- Main beam of the inner wing panel of an unmanned aircraft, one each side, 24 a year.
- Datum: its root end. The far end is 1,077 mm out. Root end cut 17 degrees off square, far end 14, both to suit ribs.
- A solid-ended joiner prong, 40 x 65 mm, slides in from the root and ends at 183.
- The outer wing's spar, also 40 x 65 mm outside, slides in 238 from the far end.
- Vertical M8 screws hold them: at 33 and 103 from the root, and at 84 and 154 from the far end.
- A 6 mm collar of 7075 is bonded round the spar 10 from the root, and keeps the mouth from splitting under the prong. The collar, the ribs and the boom's plates have windows for 44.5 x 73.5 mm; all sit within 20 of the root or beyond 750.
- Ultimate bending, upright: 4.2 kN m at 183, 3.3 at 658, 2.4 at the far end.
- The wing is about 94 mm deep inside here.
- The same spar should serve left and right.

Both neighbours are 40 x 65, so one constant bore of 40.5 x 65.5 takes them with 0.25 mm a side. A constant bore asks for an extrusion. Usual extrusion tolerances, about 0.5 mm either way at this size, could use up that gap. So the order must ask for a bore of at least 40.3 x 65.3, and a plug of that size must pass through each length before it is cut. The outer wing's spar is extruded too, so its order must ask for 40.2 x 65.2 outside at most. I have a die cut for 6061 with 2 mm webs and 6 mm flanges, 44.5 x 77.5 outside.

The worst place is where the prong ends. With full flanges the section modulus is about 19,300 mm³, so 4.2 kN m gives 218 MPa against 260. With 4 mm flanges it would be near 300 and break.

Elsewhere 6 mm is wasted. The flanges are routed from outside: 4 mm at the root, full between 148 and 198, then thinning to 4 mm at 658, where 3.3 kN m gives about 230 MPa. The bore stays untouched, so the fits inside it don't depend on the routing. The collar, ribs and boom plates do sit on the routed faces, with 0.15 mm over and under, so the 73.5 mm must be held there. The 44.5 mm stays as extruded and has only 0.12 mm a side in their windows, so the order must also ask for a width of 44.7 at most.

The 8.5 mm screw holes go through both flanges, so the spar turned over fits the other wing.

CAD program (build123d, mm):

```python
"""Inner spar, as it lies in the port wing: x runs outboard, with the middle of the root end at x = 102, and z is up."""

import math
from bisect import bisect
from functools import cache
from build123d import *

WING_AT = (0, 548, 776)  # the trailing edge, carried on to the centre line
INCIDENCE, ANHEDRAL, SWEEP = 6, 0.6, 14
JOINT_X, TIP_X, JOINT_GAP, ROOT_GAP = 1260, 3500, 1, 1.5
SPAR_AHEAD, SPAR_UP = 475, 8
INNER_SPAR, OUTER_SPAR, SPAR_R = (44.5, 73.5, 2, 4), (40, 65, 1.5, 4.5), {False: 5, True: 3}  # width, height, web and flange at the joints; each die's corner
SPAR_FLANGES = {False: [(215, INNER_SPAR[3]), (250, 6), (300, 6), (760, INNER_SPAR[3])], True: [(1220, OUTER_SPAR[3]), (2050, 1.2)]}
WEB_HOLE_D, WEB_HOLE_STATIONS = 36, range(2200, 3400, 70)  # through both webs of the outer spar only
SPAR_STUB = 240
SPAR_SCREW_PITCH, JOINT_SCREW, ROOT_SCREW = 70, 1060, 170  # the last two are stations
HINGE_RIB_T = 4
FIRST_HINGE = 1758
SIDE_X = 206
SIDE_ANGLE = 3
CUT = Mode.SUBTRACT


def sin(a):
    return math.sin(math.radians(a))


def cos(a):
    return math.cos(math.radians(a))


def tan(a):
    return math.tan(math.radians(a))


def point(frame, *p):
    return (frame * Pos(*p)).position


def way(frame, *d):
    return (point(frame, *d) - frame.position).normalized()


def frame_at(origin, x, z):
    return Plane(origin, x_dir=x, z_dir=z).location


def seen_from(frame, other, *p):
    """A point of the other frame, in this frame's coordinates."""
    return point(frame.inverse() * other, *p)


def rounded(corners):
    """A closed wire through (point, radius) corners."""
    ends = []
    for k, (p, r) in enumerate(corners):
        p = Vector(p)
        a, b = ((Vector(corners[(k + i) % len(corners)][0]) - p).normalized() for i in (-1, 1))
        half = a.get_angle(b) / 2
        ends.append((p + a * (r / tan(half)), p + (a + b).normalized() * (r / sin(half) - r), p + b * (r / tan(half)), r))
    edges = []
    for (start, middle, end, r), after in zip(ends, ends[1:] + ends[:1]):
        edges += [Edge.make_three_point_arc(start, middle, end)] if r else []
        edges.append(Edge.make_line(end, after[0]))
    return Wire(edges)


def outline(corners):
    """A flat face through (x, y) or (x, y, radius) corners, facing up."""
    face = Face(rounded([(c[:2], c[2] if len(c) > 2 else 0) for c in corners]))
    return face if face.normal_at().Z > 0 else -face


PANEL = Pos(*WING_AT) * Rot(-INCIDENCE, 0, 0) * Rot(0, ANHEDRAL, 0)  # x along the span, y along the chord
WING = PANEL * Rot(0, 0, SWEEP)  # x along the trailing edge
SPAR_TWIST = -math.degrees(math.atan(tan(ANHEDRAL) / sin(SWEEP)))  # both spars lie flat on one joiner
SPAR_IN_WING = Pos(0, -SPAR_AHEAD, SPAR_UP) * Rot(SPAR_TWIST, 0, 0)
SPAR = WING * SPAR_IN_WING
SPAR_WAY = way(SPAR, 1, 0, 0)
SIDE = frame_at((SIDE_X, 0, 0), (sin(SIDE_ANGLE), cos(SIDE_ANGLE), 0), (cos(SIDE_ANGLE), -sin(SIDE_ANGLE), 0))  # x aft, y up, z out
UPRIGHT = frame_at((0, 0, 0), (0, 1, 0), (1, 0, 0))  # for plates that stand fore and aft


def chordwise(x):
    """The upright plane along the chord at that distance from the centre line."""
    return PANEL * Pos(x, x * tan(SWEEP), 0) * UPRIGHT


ROOT_END = frame_at(point(SIDE, 200, WING_AT[2] + 50, ROOT_GAP), way(PANEL, sin(SIDE_ANGLE), cos(SIDE_ANGLE), 0), way(PANEL, cos(SIDE_ANGLE), -sin(SIDE_ANGLE), 0))
ROOT_END *= Pos(0, seen_from(ROOT_END, PANEL, 0, 0, 0).Y, 0)
INNER_END, OUTER_START, TIP_END = chordwise(JOINT_X - JOINT_GAP / 2), chordwise(JOINT_X + JOINT_GAP / 2), chordwise(TIP_X)


def crossing(plane, ahead, up=0):
    """The station at which a line along the wing meets a plane."""
    normal = way(plane, 0, 0, 1)
    return (plane.position - point(WING, 0, -ahead, up)).dot(normal) / SPAR_WAY.dot(normal)


def skew(plane):
    return way(plane, 0, 0, 1).get_angle(SPAR_WAY)


SPAR_SCREWS = [s + k * SPAR_SCREW_PITCH / 2 for s in (ROOT_SCREW, JOINT_SCREW) for k in (-1, 1)]


def skin_ends(outer):
    return (OUTER_START, TIP_END) if outer else (ROOT_END, INNER_END)


def spar_size(outer, s):
    """A main spar's width and height at a station."""
    spar, rows = OUTER_SPAR if outer else INNER_SPAR, SPAR_FLANGES[outer]
    k = min(max(bisect(rows, (s, 0)), 1), len(rows) - 1)
    (a, first), (b, last) = rows[k - 1:k + 1]
    return spar[0], spar_bore(spar)[1] + 2 * (first + (last - first) * min(max((s - a) / (b - a), 0), 1))


def spar_side(outer, grow=0.0):
    """A main spar from ahead, run on past both its ends: the corners of its upper edge, as (station, up)."""
    (start, _), (end, _) = spar_ends(outer)
    return [(s, spar_size(outer, s)[1] / 2 + grow) for s in (round(start) - 20, *(s for s, _ in SPAR_FLANGES[outer]), round(end) + 20)]


def spar_blank(outer, grow=0.0):
    upper = spar_side(outer, grow)
    with BuildPart() as part:
        with BuildSketch(Plane.XZ):
            add(outline(upper + [(s, -up) for s, up in upper[::-1]]))
        extrude(amount=spar_size(outer, 0)[0] / 2 + grow, both=True)
    return part.part


def spar_ends(outer, ahead=SPAR_AHEAD, up=SPAR_UP):
    """(station, mitre) at each end of a spar, which stops just inside its end ribs. But the outer main spar's stub runs on into the inner spar, and the outer rear spar ends in the first hinge rib."""
    start, end = ((crossing(plane, ahead, up) + k, round(skew(plane))) for plane, k in zip(skin_ends(outer), (0.6, -0.6)))
    if not outer:
        return start, end
    return ((start[0] - SPAR_STUB, 0), end) if ahead == SPAR_AHEAD else (start, (FIRST_HINGE + HINGE_RIB_T / 2, 0))


def mitred(section, ends, holes=()):
    (s0, m0), (s1, m1) = ends
    with BuildPart() as part:
        with BuildSketch(Plane.YZ.offset(s0 - 20)):
            add(section)
        extrude(amount=s1 - s0 + 40)
        split(bisect_by=Plane((s0, 0, 0), z_dir=(cos(m0), -sin(m0), 0)))
        split(bisect_by=Plane((s1, 0, 0), z_dir=(-cos(m1), sin(m1), 0)))
        for s in holes:
            with Locations((s, 0, 0)):
                Cylinder(8.5 / 2, 100, mode=CUT)
    return part.part


def spar_bore(spar):
    width, height, web, flange = spar
    return width - 2 * web, height - 2 * flange


SPAR_BORE_R = 1


def spar_die(outer):
    """Width, height and corner of a main spar as it is extruded, outside and inside."""
    return (*max(spar_size(outer, s) for s, _ in SPAR_FLANGES[outer]), SPAR_R[outer]), (*spar_bore(OUTER_SPAR if outer else INNER_SPAR), SPAR_BORE_R)


@cache
def make_main_spar(outer):
    outside, inside = spar_die(outer)
    with BuildSketch() as section:
        RectangleRounded(*outside)
        RectangleRounded(*inside, mode=CUT)
    extrusion = mitred(section.sketch, spar_ends(outer), SPAR_SCREWS[2 * outer:])
    with BuildPart() as part:
        add(extrusion)
        add(spar_blank(outer), mode=Mode.INTERSECT)
        if outer:
            with Locations(*((s, 0, 0) for s in WEB_HOLE_STATIONS)):
                Cylinder(WEB_HOLE_D / 2, 2 * OUTER_SPAR[0], rotation=(90, 0, 0), mode=CUT)
    return part.part


result = make_main_spar(False)
```
